A cargo drone's satellite receiver has to sit level on a roof that isn't.

- The receiver is a round puck, 84 mm in diameter, flat underneath and glued down. Its centre is 152 mm from the body's axis, and its underside 154 mm above the arms' plane, which is the datum.
- The roof is flat at 153 mm out to 120 mm from the axis, then falls to 130 mm at 182 mm out, and from there more steeply to 74 mm at 232 mm out. Its skin is 2 mm thick.
- A lead comes up through a 12.5 mm hole in the slope, 160 mm from the axis and square to the skin.
- Two 2.9 x 9.5 mm tapping screws come from inside the roof, 18 mm to each side of that hole.
- Rain must not enter by the lead's hole.
- 60 are needed a year.

The piece is a wedge between a sloping skin and a level puck, and its underside has to match the roof exactly. Printed in PA12 powder, that shape needs no tool, and the nylon holds tapping screws.

I start from a cone, 78 mm across at the top and narrowing downwards, and cut the roof's own form out of it. The top stays inside the puck's 84 mm edge, so the puck overhangs the joint by 3 mm. Over the flat part of the roof only 1 mm of material remains; at the lead's hole there are about 16 mm.

The 12.5 mm bore continues the roof's hole, square to the slope, and comes out under the puck. Two 2.3 mm pilot holes, 9 mm deep, take the 7.5 mm of screw that passes the skin. Sealant under the whole foot keeps water from the hole.

CAD program (FreeCAD, mm):

```python
"""Puck base. Its underside is the canopy's own form."""

import math
import FreeCAD as App
import Part
from FreeCAD import Vector

PILOT = {2.9: 2.3, 3.5: 2.8}
SHELL_EDGE_R = 5
DRAFT = 3.2
CANOPY_RIM, CANOPY_APOTHEM, CANOPY_SHOULDER, CANOPY_ROWS = -10, 237, 74, ((182, 130), (120, 153))
BARREL_HOLE = 12.5
PUCK_R = 152
PUCK_D = 84
PUCK_Z = 154
PUCK_SCREWS = (160, 18)
TAN_DRAFT = math.tan(math.radians(DRAFT))
ROOF_Z = CANOPY_ROWS[-1][1]


def skirt(z):
    """The apothem of a shell's outer face at that height."""
    return CANOPY_APOTHEM - (z - CANOPY_RIM) * TAN_DRAFT


CROWN_SLOPE = math.atan2(CANOPY_ROWS[1][1] - CANOPY_ROWS[0][1], CANOPY_ROWS[0][0] - CANOPY_ROWS[1][0])
CROWN = App.Placement(
    Vector(PUCK_SCREWS[0], 0, ROOF_Z - (PUCK_SCREWS[0] - CANOPY_ROWS[1][0]) * math.tan(CROWN_SLOPE)),
    App.Rotation(Vector(0, 1, 0), math.degrees(CROWN_SLOPE)),
)
PUCK_HOLES = [CROWN * App.Placement(Vector(0, y * PUCK_SCREWS[1], 0), App.Rotation()) for y in (-1, 1)]


def holes(places, d, depth):
    """Cylinders that reach depth to either side of each place."""
    drill = Part.makeCylinder(d / 2, 2 * depth, Vector(0, 0, -depth))
    return [drill.transformed(place.toMatrix()) for place in places]


def hull():
    """The solid form of the canopy under the puck: one facet of its drum, from the axis out."""
    rows = [(0, CANOPY_SHOULDER), (skirt(CANOPY_SHOULDER), CANOPY_SHOULDER), *CANOPY_ROWS, (0, ROOF_Z)]
    points = [Vector(x, -PUCK_D / 2, z) for x, z in rows]
    slab = Part.Face(Part.makePolygon(points + points[:1])).extrude(Vector(0, PUCK_D, 0))
    edges = [e for e in slab.Edges if any((e.CenterOfMass - Vector(x, 0, z)).Length < 0.001 for x, z in CANOPY_ROWS)]
    return slab.makeFillet(SHELL_EDGE_R, edges)


part = Part.makeCone(PUCK_D / 2 - 9, PUCK_D / 2 - 3, 34, Vector(PUCK_R, 0, PUCK_Z - 34))
part = part.cut(hull())
for hole in holes([CROWN], BARREL_HOLE, 30) + holes(PUCK_HOLES, PILOT[2.9], 9):
    part = part.cut(hole)

result = part
Part.show(result)
```
